- Closes the open end of a drone's skid and carries a rubber bumper.
- Datum: the skid's end face, on the tube's axis.
- Skid: tube, 16 mm outside and 14 mm inside.
- Foam pad: 25 mm outside, stretched over the skid and flush with its end. Landing drag pushes it outward, and the cap must hold it.
- Bumper: 10 mm head, with a barbed stem 5 mm thick and 8 mm long that snaps into a 5 mm hole.
- Ground: 12.5 mm below the axis; the cap stays off it.
- Knocks against stones and van floors; rain.
- 800 a year.

All its features are round and share one axis, so it is turned from ABS bar in one chucking, without a mould.

The plug is 13.7 mm across and 10 mm long, which leaves 0.15 mm a side for glue in the skid. The flange is 20 mm across and 2.5 mm thick. It stands 2 mm proud of the tube all round, enough to stop the pad, and still clears the ground by 2.5 mm.

A 5 mm hole runs right through. Its 12.5 mm length takes the whole bumper stem, and the barbs grip its wall. The plug's end has a 0.8 mm chamfer to start it in the tube, and the flange's outer edge one of 0.5 mm.

CAD program (build123d, mm):

```python
"""End cap. Its flange stands on z = 0, its plug points down."""

from build123d import *

BOND = 0.15  # epoxy line, a side
SKID_D = 16
SKID_WALL = 1
END_CAP_D, END_CAP_T, END_PLUG_D, END_PLUG_L = 20, 2.5, SKID_D - 2 * (SKID_WALL + BOND), 10
BUMPER_STEM = (5, 8)
UP = (Align.CENTER, Align.CENTER, Align.MIN)
DOWN = (Align.CENTER, Align.CENTER, Align.MAX)

with BuildPart() as cap:
    Cylinder(END_CAP_D / 2, END_CAP_T, align=UP)
    chamfer(cap.edges().group_by(Axis.Z)[-1], 0.5)
    Cylinder(END_PLUG_D / 2, END_PLUG_L, align=DOWN)
    chamfer(cap.edges().group_by(Axis.Z)[0], 0.8)
    Cylinder(BUMPER_STEM[0] / 2, 3 * END_PLUG_L, mode=Mode.SUBTRACT)

result = cap.part
```
